A loose cap closes the top of a gas burner, so that the mixture leaves only through the slots in the burner's crown. It takes the worst heat in the cooker, about 400 °C, and catches what boils over.

Datum: the crown's flat seat.

- The seat is a ring from 60 to 67 mm in diameter, cut by 36 radial slots, 5 mm deep and open at the top.
- Outside the seat the crown slopes down at 46° to 76 mm diameter. Flames burn there and must not be smothered.
- Pot-support wires pass 9.5 mm above the seat.
- The cap must find its own centre when dropped on, and stay there without fasteners.
- It is washed often, and may be dropped in a sink.
- Make 150,000 a year.

At 400 °C aluminium would be soft, so the cap is steel: DC01EK, 1.5 mm thick, blanked and dished in a press. Vitreous enamel protects it from heat, salt and detergent. It weighs about 50 g, which holds it down.

A flat ring on the underside, 59 to 67.6 mm in diameter, covers the crown's seat and closes the slots from above. Beyond it the edge turns down by 35°. The crown's edge meets that turn after 0.3 mm of sideways play, which centres the cap.

The edge stops at 75 mm diameter and drops less than 2 mm below the seat. The slots are 5 mm deep, so their lower part stays open to the flames. The middle is domed by 1.5 mm and sheds spills. The highest point is 3 mm above the seat, well under the wires.

The part in CadQuery (millimetres):

```python
"""Large burner cap."""

import math

import cadquery as cq

LARGE = 38
CROWN_RIM = 6.5
CAP_T, CAP_DOME = 1.5, 1.5


def cap_pressing(r):
    """Domed, with a flat seat on the crown and a turned-down edge that centres it."""
    mid, dome = CAP_T / 2, r - CROWN_RIM - 2
    rise = CAP_DOME * r / LARGE
    slope = math.atan2(rise, dome)
    crest_r = 0.75 * dome / math.sin(2 * slope)
    foot_r = 0.25 * dome / math.sin(2 * slope)
    flat_end, edge_r, turn = r - 4.2, 2.5 * CAP_T, math.radians(35)
    edge_x = flat_end + edge_r * math.sin(turn)
    edge_z = mid - edge_r * (1 - math.cos(turn))

    # middle of the sheet, from the axis outwards: x, z, downward slope
    middle = [
        (0, mid + rise, 0),
        (crest_r * math.sin(slope), mid + rise - crest_r * (1 - math.cos(slope)), slope),
        (0.75 * dome, mid + rise / 4, 2 * slope),
        (dome - foot_r * math.sin(slope), mid + foot_r * (1 - math.cos(slope)), slope),
        (dome, mid, 0),
        (flat_end, mid, 0),
        (
            flat_end + edge_r * math.sin(turn / 2),
            mid - edge_r * (1 - math.cos(turn / 2)),
            turn / 2,
        ),
        (edge_x, edge_z, turn),
        (edge_x + 6 * math.cos(turn), edge_z - 6 * math.sin(turn), turn),
    ]
    top, under = [
        [(x + d * math.sin(a), z + d * math.cos(a)) for x, z, a in middle]
        for d in (CAP_T / 2, -CAP_T / 2)
    ]

    return (
        cq.Workplane("XZ")
        .moveTo(*top[0])
        .threePointArc(top[1], top[2])
        .threePointArc(top[3], top[4])
        .lineTo(*top[5])
        .threePointArc(top[6], top[7])
        .lineTo(*top[8])
        .lineTo(*under[8])
        .lineTo(*under[7])
        .threePointArc(under[6], under[5])
        .lineTo(*under[4])
        .threePointArc(under[3], under[2])
        .threePointArc(under[1], under[0])
        .close()
        .revolve(360, (0, 0, 0), (0, 1, 0))
    )


r = LARGE

result = cap_pressing(r).intersect(cq.Workplane("XY").cylinder(r, r - 0.5))
```
